- Keeps a robot's battery from jumping up during van transport, while letting it slide out astern.
- Datum: top of the chassis plate, centre of the battery; x across, y astern.
- Battery: 140 mm wide, 200 mm long, 4.3 kg, top at z 31. A foam pad between it and this part needs 4 mm, and the sides need 4 mm each.
- The plate's well is 148 mm wide. M4 threads at x ±87, y ±45.
- Rubber guards, 3 mm thick, lie on the plate from x ±83.5 outward, between y −16.5 and 20.5. Keep 0.5 mm off them.
- Design for a 5 g jolt: 211 N upward.
- 100 a year.

A hat-shaped bridge spans the pack and leaves both ends of its way open. It is laser cut from 2 mm steel and bent four times, then zinc plated.

Inside it is 148 mm wide, and its underside is at z 35, which gives the foam its 4 mm above and at the sides. The feet run out to x ±94 for the screws. Each has a cutout 38 mm long, from x 83 outward, that clears the rubber guard by 0.5 mm.

The bridge is 112 mm long. Taken as a simple beam, the jolt gives 211 x 152 / 4 = 8,000 N mm on 112 x 2² / 6 = 75 mm³, or 107 MPa, less than half the steel's yield. It bows about 1 mm, which the foam follows. The stiff corners will make both figures smaller.

The part in CadQuery (millimetres):

```python
"""Battery bridge."""

import cadquery as cq


def grid(a, b, x=0.0, y=0.0):
    return [(x + i * a / 2, y + j * b / 2) for i in (1, -1) for j in (1, -1)]


CLEAR = {3: 3.4, 4: 4.5, 5: 5.5, 6: 6.6}  # ISO 273 medium
SHEET = 2  # brackets and trays
CHASSIS_Z = 67
CHASSIS_T = 12
CHASSIS_TOP = CHASSIS_Z + CHASSIS_T
LEAD_NOTCH_L, LEAD_NOTCH_W, LEAD_NOTCH_R, LEAD_NOTCH_Y = 52, 26, 6, 2  # a notch in the chassis plate for a wheel motor's lead; the rubber guard lies round its edge
GUARD_SEAT = 5.5
GUARD_GAP = 0.5
ARM_X = 129
ARM_W = 28
BATTERY_W = 140
BATTERY_H = 78
FOAM_T = 4
SOLE_DROP = 35
BATTERY_Z = CHASSIS_Z - SOLE_DROP
BRIDGE_Z = BATTERY_Z + BATTERY_H + FOAM_T + SHEET
BRIDGE_HOLES = grid(174, 90)


def bends(*corners):
    """Picks the edges at these (x, z) corners, on both sides of the bracket."""
    return lambda e: (round(abs(e.Center().x), 3), round(e.Center().z, 3)) in corners


def lead_notches(grow=0.0):
    x = ARM_X - ARM_W / 2
    return (
        cq.Workplane("XY")
        .pushPoints([(x, LEAD_NOTCH_Y), (-x, LEAD_NOTCH_Y)])
        .rect(LEAD_NOTCH_L + 2 * grow, LEAD_NOTCH_W + 2 * grow)
        .extrude(SHEET)
        .edges("|Z")
        .fillet(LEAD_NOTCH_R + grow)
    )


def hat(half, high, brim, depth):
    """A bracket whose feet lie on z = 0; half and high are its outside sizes. Its bends have an inside radius of SHEET."""
    inner = half - SHEET
    right = [(inner, high - SHEET), (inner, 0), (brim, 0), (brim, SHEET), (half, SHEET), (half, high)]
    left = [(-x, z) for x, z in reversed(right)]
    return (
        cq.Workplane("XZ")
        .polyline(right + left)
        .close()
        .extrude(depth, both=True)
        .edges("|Y")
        .filter(bends((half, high), (inner, 0)))
        .fillet(2 * SHEET)
        .edges("|Y")
        .filter(bends((half, SHEET), (inner, high - SHEET)))
        .fillet(SHEET)
    )


high = BRIDGE_Z - CHASSIS_TOP
bridge = hat(BATTERY_W / 2 + FOAM_T + SHEET, high, BRIDGE_HOLES[0][0] + 7, 56)
bridge = bridge.cut(cq.Workplane("XY").pushPoints(BRIDGE_HOLES).circle(CLEAR[4] / 2).extrude(SHEET))
bridge = bridge.cut(lead_notches(GUARD_SEAT + GUARD_GAP))

result = bridge
```
